Design the turning half of a passive pivot for an exoskeleton's hip and ankle. It swings on a 10 mm shoulder screw, in two bought flanged bushes, 10 x 12 x 9 with flanges 18 mm across and 1 mm thick, one pressed in at each end. The room along the screw is 30 mm, from the seat's face (z = 0) to the underside of the head, and the pivot should have about 0.1 mm of end play on each side.

A tube of up to 22.2 mm is welded to its side, and a plate 4 or 5 mm thick is slid over it and welded near z = 0. Tube and plate are 42CrMo4. The whole frame is hardened to 30 HRC after welding, which moves things by some tenths.

The worst load is 3.2 kN across the bore, about 5 mm from z = 0, when the ankle meets its stop. The machine works indoors. Six are needed a year.

The length follows from the room: 30 less two flanges of 1 mm and two gaps of 0.1 mm leaves 27.8 mm. The bore is 12 mm for the bushes, with 0.5 mm lead-ins for pressing.

I make the outside 20 mm. After 0.5 mm chamfers the end faces are still 19 mm across, so they back the whole 18 mm flange. The wall is 4 mm, enough to weld a tube to without burning into the bore.

The material is 42CrMo4, like the frame, so it welds and hardens with it. It is turned from bar with the bore 1 mm under size. Since welding and hardening shift the frame, the bore is bored in line with its partner only after hardening, which carbide still does at 30 HRC, and then honed to size. A hone alone would follow the shifted hole, and a bore finished on the lathe would no longer line up with its partner.

At worst 3.2 kN bears on one bush: 3,200 / (10 × 9) = 36 MPa, which a bronze-lined bush takes at slow swing.

The part in build123d (millimetres):

```python
"""Bush boss. Here z = 0 is its own end beside the seat, 1.1 mm from the seat's face."""

from functools import cache
from build123d import *

LEAD_IN = 0.5
PIN_L = 30
BUSH_OD = 12
BUSH_FLANGE = 1
BOSS_D = 20
END_PLAY = 0.1
FLOAT = 0.8  # only for the floating boss, a sister part not made here, which is this much shorter at each end
PIVOT_GAP = END_PLAY + BUSH_FLANGE
BUSH_BOSS_L = PIN_L - 2 * PIVOT_GAP


def half_section(profile):
    """Half the section of a round piece, from (radius, z) points."""
    return Plane.XZ * Face(Wire.make_polygon(profile))


def ring_profile(bore, outside, z0, z1, mouth=LEAD_IN):
    a, b = bore / 2, outside / 2
    return [(a + mouth, z0), (b - LEAD_IN, z0), (b, z0 + LEAD_IN), (b, z1 - LEAD_IN), (b - LEAD_IN, z1), (a + mouth, z1), (a, z1 - mouth), (a, z0 + mouth)]


BUSH_BOSS, FLOATING_BOSS = (ring_profile(BUSH_OD, BOSS_D, play, BUSH_BOSS_L - play) for play in (0, FLOAT))


@cache
def make_bush_boss():
    with BuildPart() as boss:
        revolve(half_section(BUSH_BOSS), Axis.Z)
    return boss.part


result = make_bush_boss()
```
